- Rear end of a drone's battery pack: the part the user holds. It houses the latch, power button and charge lights.
- Datum: rear face of the battery case, centre line, bottom edge; depth runs rearward, mm.
- Case: 32 wide, 33.8 high; its rear face leans away by 0.55° above and below a line 5.1 up. Ribs stand out 1.5 within a 29.6 x 31.4 outline.
- Latch buttons: one in each side, depth 0.2 to 15.2, height 18.8 to 30.8. They slide in by 2.7, and 5 N springs push their inner flanges outward against this part.
- Spring seat: an upright plate 2.2 thick on the centre line, height 19.8 to 29.8, to depth 23.8.
- Key board: rear face at depth 20.2, two 1.6 screws at x ±11, height 9.3.
- Power button: 6 across at height 9.3, its 7.6 flange ending at depth 23.55 and needing 0.25 of play.
- Charge lens: 12 x 1.4 bar at height 15.4.
- Flame-retardant, beside lithium cells.
- 200,000 yearly.

Everything in this cap is put in from its open front, so it is a single cup, injection moulded in PC-ABS V0 and drawn off rearward. Walls are 1.1 mm, and the rear edges are rounded by 1.6 mm for the hand. The rim follows the lean of the case, so the glued joint closes all round.

Each latch button sits in a notch that is open toward the case, so it can be laid in from the front with its spring. The notch is 12.3 mm high at its end and widens toward the rim to guide the button in. A slide on each side of the mould forms it. The wall round it stops the button's flange.

Two ribs, 2.4 mm apart, take the spring seat's plate for gluing. Two bosses, 3.6 mm long, set the key board's depth. The inner face lies at 23.8 mm and gives the power button its 0.25 mm of play. Its hole is 6.3 mm, and the light bar's window 12.2 x 1.6 mm.

The model, in FreeCAD:

```python
"""Battery end cap. Depth runs toward +y from the case's rear face at y = 42.1, height toward +z from its bottom edge at z = 23.2; the centre line is at x = 0."""

import math
import FreeCAD as App
import Part
from FreeCAD import Vector

SIDES = (1, -1)
DRAFT = 1.0
PILOT_16 = 1.25
BOSS_16 = 3.6
LATCH_Y = (42, 57.3)
BAY_FLOOR = 23.2
PLUG_Z = (25.6, 31)
PACK_X, PACK_Y, PACK_Z, PACK_WALL, PACK_DRAFT = 16, (-33, 42.1), (BAY_FLOOR, 57), 1.1, 0.55
PACK_SPLIT, CAP_Y = sum(PLUG_Z) / 2, 67
BUTTON_Z = (42, 54)
POWER_Z = 32.5
KEY_BOARD_Y = 62.3


def slope(degrees):
    return math.tan(math.radians(degrees))


def outline(x, z, y, r):
    """A closed rectangular outline across y, with corner radius r."""
    (x0, x1), (z0, z1) = x, z
    k = r * (1 - math.sqrt(0.5))
    points = [Vector(px, y, pz) for px, pz in (
        (x0 + r, z0), (x1 - r, z0), (x1 - k, z0 + k),
        (x1, z0 + r), (x1, z1 - r), (x1 - k, z1 - k),
        (x1 - r, z1), (x0 + r, z1), (x0 + k, z1 - k),
        (x0, z1 - r), (x0, z0 + r), (x0 + k, z0 + k),
    )]
    edges = []
    for i in range(0, 12, 3):
        start, end, middle, after = points[i], points[i + 1], points[i + 2], points[(i + 3) % 12]
        edges.append(Part.LineSegment(start, end).toShape())
        edges.append(Part.Arc(end, middle, after).toShape())
    return Part.Wire(edges)


def prism(corners, x0, x1):
    """A flat section, given by its y and z, run straight along x."""
    points = [Vector(x0, y, z) for y, z in corners]
    return Part.Face(Part.makePolygon(points + points[:1])).extrude(Vector(x1 - x0, 0, 0))


def pair(shape):
    """A feature on the left side and its mirror image on the right."""
    return [shape, shape.mirror(Vector(0, 0, 0), Vector(1, 0, 0))]


def about(centre, half):
    return centre - half, centre + half


def grown(span, by):
    return span[0] - by, span[1] + by


CAP_IN = CAP_Y - PACK_WALL
BUTTON_Y = (LATCH_Y[0] + 0.3, LATCH_Y[1] - 0.02)
SEAT_X = 1.1
KEY_SCREW_X = 11
CHARGE_LIGHTS_Z = 38.6


def case_end():
    """All that lies ahead of the case's rear face, which has draft both ways from the split."""
    reach = 35
    rear = PACK_Y[1] - reach * slope(PACK_DRAFT)
    return prism(((-50, PACK_SPLIT - reach), (rear, PACK_SPLIT - reach), (PACK_Y[1], PACK_SPLIT), (rear, PACK_SPLIT + reach), (-50, PACK_SPLIT + reach)), -20, 20)


def cap_shape(inset=0.0):
    x, z = about(0, PACK_X - inset), grown(PACK_Z, -inset)
    y0, y1 = PACK_Y[1] - 0.5, CAP_Y - inset
    r = 2.4 - inset
    less = (y1 - y0) * slope(PACK_DRAFT)
    shape = Part.makeLoft([outline(x, z, y0, r), outline(grown(x, -less), grown(z, -less), y1, r - less)], True, True)
    return shape.makeFillet(1.6 - inset, [e for e in shape.Edges if e.CenterOfMass.y > y1 - 0.01])


def button_notch():
    notch = prism(((PACK_Y[1] - 1, BUTTON_Z[0] - 0.35), (BUTTON_Y[1] + 0.15, BUTTON_Z[0] - 0.15), (BUTTON_Y[1] + 0.15, BUTTON_Z[1] + 0.15), (PACK_Y[1] - 1, BUTTON_Z[1] + 0.35)), 14, 60)
    return notch.makeFillet(2, [e for e in notch.Edges if e.BoundBox.XLength > 1 and e.CenterOfMass.y > BUTTON_Y[1]])


cap = cap_shape().cut(cap_shape(PACK_WALL)).cut(case_end())

seat = Part.makeBox(1, 3, BUTTON_Z[1] - BUTTON_Z[0], Vector(SEAT_X + 0.1, CAP_IN - 3, BUTTON_Z[0]))
added = pair(seat)  # slot for the spring seat
length = CAP_IN - KEY_BOARD_Y
radius = (BOSS_16 + 0.1) / 2
for side in SIDES:
    added.append(Part.makeCone(radius, radius - length * slope(DRAFT), length, Vector(side * KEY_SCREW_X, CAP_IN, POWER_Z), Vector(0, -1, 0)))
cap = cap.fuse(added).removeSplitter()

removed = [Part.makeCylinder(PILOT_16 / 2, length + 0.1, Vector(side * KEY_SCREW_X, CAP_IN + 0.1, POWER_Z), Vector(0, -1, 0)) for side in SIDES]
removed += pair(button_notch())
removed.append(Part.makeCylinder(6.3 / 2, PACK_WALL + 1, Vector(0, CAP_IN - 1, POWER_Z), Vector(0, 1, 0)))
lights = outline((-6.1, 6.1), about(CHARGE_LIGHTS_Z, 0.8), CAP_IN - 1, 0.7)
removed.append(Part.Face(lights).extrude(Vector(0, PACK_WALL + 1, 0)))
for shape in removed:
    cap = cap.cut(shape)

result = cap.removeSplitter()
Part.show(result)
```
